- Job: the flashing blade that trails behind a sinking lure and whirls round the towing line as it is wound in.
- It hangs from one split ring: 6 mm outside, 5.1 mm inside, 0.45 mm wire in two turns (0.92 × 0.45 mm together). The swivel's end takes up 0.8 mm of the ring's inside.
- Datum: the centre of the ring's hole. The packing card leaves 50 mm behind it.
- It must start turning at 0.3 m/s and run at 2 m/s, with drag of about 1 N or less. Low drag matters, since the lure must not climb.
- Bright finish; fresh water, some salt, knocks on rocks.
- 100,000 a year.

Low drag points to a narrow leaf rather than a round blade, which would swing out wider. This one is 39.6 mm long and 16 mm wide, and reaches 37.3 mm behind its hole.

Brass C260, 0.5 mm thick, is ductile enough to cup cold. The strip is pierced, then blanked while located on the hole. The blank is 16.9 mm wide, so that it comes to size in the cupping press with no trimming. Tumbling takes off the burrs, and nickel plating gives the flash and protects the brass.

The cup is about 2.4 mm deep across the middle, so the flow pushes the blade off the towing line. Towards the point the section flattens, and a ridge with sides sloping up to about 17° stiffens it against knocks. The point is rounded to 0.6 mm.

The 3 mm hole lets both turns of the ring swing freely. The 0.79 mm of metal ahead of it is about 1.5 thicknesses, enough to pierce cleanly, and leaves the ring room to move.

CAD program (CadQuery, mm):

```python
"""Blade."""

from math import cos, radians, sin
import cadquery as cq

BLADE_T = 0.5
LEAF_LENGTH, LEAF_WIDTH, LEAF_X = 41.8, 16, -16.7  # two arcs, before their ends are rounded
NOSE_R, POINT_R, BLADE_HOLE = 3.1, 0.6, 3
CUP_ROWS = [  # x, crown, slope each side of the ridge, radius across
    (-42, -1.7, 18, 50), (-36, -0.1, 17, 50), (-30, 1.05, 15, 40), (-24, 1.65, 8, 21), (-18, 1.8, 1, 15),
    (-12, 1.6, 0, 14), (-6, 1, 0, 14), (0, 0, 0, 14), (6, -1.4, 0, 14)]
CUP_ARC, CUP_BASE = 12, -15  # how far the form reaches across and down


def leaf():
    """The blade's outline."""
    point, nose = LEAF_X - LEAF_LENGTH / 2, LEAF_X + LEAF_LENGTH / 2
    arcs = (
        cq.Workplane("XY")
        .moveTo(point, 0)
        .threePointArc((LEAF_X, -LEAF_WIDTH / 2), (nose, 0))
        .threePointArc((LEAF_X, LEAF_WIDTH / 2), (point, 0))
        .wire()
    )
    return (
        cq.Sketch()
        .face(arcs.val())
        .vertices(">X").fillet(NOSE_R).reset()
        .vertices("<X").fillet(POINT_R).reset()
    )


def cup(lift):
    """All that lies under the blade's hollow face, or under the face that lies lift above it."""
    sections = []
    for x, crown, slope, radius in CUP_ROWS:
        ridge = radians(slope)
        top = (0, crown + lift / cos(ridge))
        r = radius + lift

        def along(turn):
            """The point of the arc that lies turn radians from the ridge."""
            return (
                r * (sin(ridge + turn) - sin(ridge)),
                top[1] + r * (cos(ridge + turn) - cos(ridge)),
            )

        middle, end = along(CUP_ARC / radius / 2), along(CUP_ARC / radius)
        section = (
            cq.Workplane("YZ", origin=(x, 0, 0))
            .moveTo(*top)
            .threePointArc(middle, end)
            .lineTo(end[0], CUP_BASE)
            .lineTo(0, CUP_BASE)
            .close()
        )
        sections.append(section.val())
    form = cq.Workplane(obj=cq.Solid.makeLoft(sections))
    return form.mirror("XZ", union=True)


outline, outside, inside = leaf(), cup(BLADE_T), cup(0)
blade = (
    cq.Workplane("XY", origin=(0, 0, -5))
    .placeSketch(outline.circle(BLADE_HOLE / 2, mode="s"))
    .extrude(10)
    .intersect(outside)
    .cut(inside)
)

result = blade
```
